Design the mount for the front lens of an opera glass. It also clamps a bridge plate to the barrel. Measure from the plate's stage-side face, with forwards meaning towards the stage.

The plate is 1.5 mm thick, with a 30.1 mm hole in a loop 36 mm across. Behind it the barrel is tapped M30 x 0.5, 5 mm deep. The lens is 28 mm in diameter, weighs 7.5 g and needs 26 mm clear. On that 26 mm circle it is 3.7 mm thick, and its rear face there must lie 2.2 mm behind the datum.

The lens goes in from the front after the mount is tight, and is turned in place to align the image. A ring threaded 29 x 0.5 mm, 2.2 mm thick, then holds it. The ring should not stand proud. Stray reflections inside spoil the image; the outside is on show. Two per glass make 2,000 a year.

One turned piece of 6061 aluminium does both jobs: a threaded spigot behind the plate and a flange in front. The spigot is 5.5 mm long, so 4 mm of it engages the barrel. The 35.5 mm flange stays just inside the plate's loop.

The lens drops into a 28.05 mm bore, close enough to centre it and free enough to let it turn. It rests on a 1 mm ledge round the 26 mm opening. Sinking the seat 2.2 mm into the spigot puts the circle where the ring touches the lens 1.5 mm ahead of the plate. The 2.2 mm ring then ends at 3.7 mm, 0.3 mm below the 4 mm flange.

The ring's thread starts 0.5 mm below that circle, so the ring can always reach the glass. A 2 mm radius softens the visible rim. The outside is polished and anodised, the inside blackened.

The model, in FreeCAD:

```python
"""Objective cell. Clamps the front bridge to the barrel; the objective goes in afterwards, from the front."""

import FreeCAD as App
import Part
from FreeCAD import Vector

EDGE = 0.3  # chamfer at the start of a thread or seat
FINE = 0.5
CELL_D, CELL_H, CELL_R = 35.5, 4, 2
CELL_THREAD = 30
SPIGOT_L = 5.5
OBJECTIVE_D, OBJECTIVE_CLEAR, OBJECTIVE_EDGE, OBJECTIVE_SEAT = 28, 26, 3.7, -2.2
LENS_ROOM = 0.05
RING_THREAD = 29
RING_Z = OBJECTIVE_SEAT + OBJECTIVE_EDGE


def bore(diameter, bottom):
    """Cutter from the given height up to the front face."""
    return Part.makeCylinder(diameter / 2, CELL_H - bottom, Vector(0, 0, bottom))


spigot = Part.makeCylinder(CELL_THREAD / 2, SPIGOT_L, Vector(0, 0, -SPIGOT_L))
end_edges = [e for e in spigot.Edges if e.CenterOfMass.z < -SPIGOT_L + 0.01]
spigot = spigot.makeChamfer(EDGE, end_edges)

cell = Part.makeCylinder(CELL_D / 2, CELL_H)
front_edges = [e for e in cell.Edges if e.CenterOfMass.z > CELL_H - 0.01]
cell = cell.makeFillet(CELL_R, front_edges)

result = (
    cell.fuse(spigot)
    .cut(bore(OBJECTIVE_CLEAR, -SPIGOT_L))
    .cut(bore(OBJECTIVE_D + LENS_ROOM, OBJECTIVE_SEAT))
    .cut(bore(RING_THREAD, RING_Z - FINE))
    .removeSplitter()
)
Part.show(result)
```
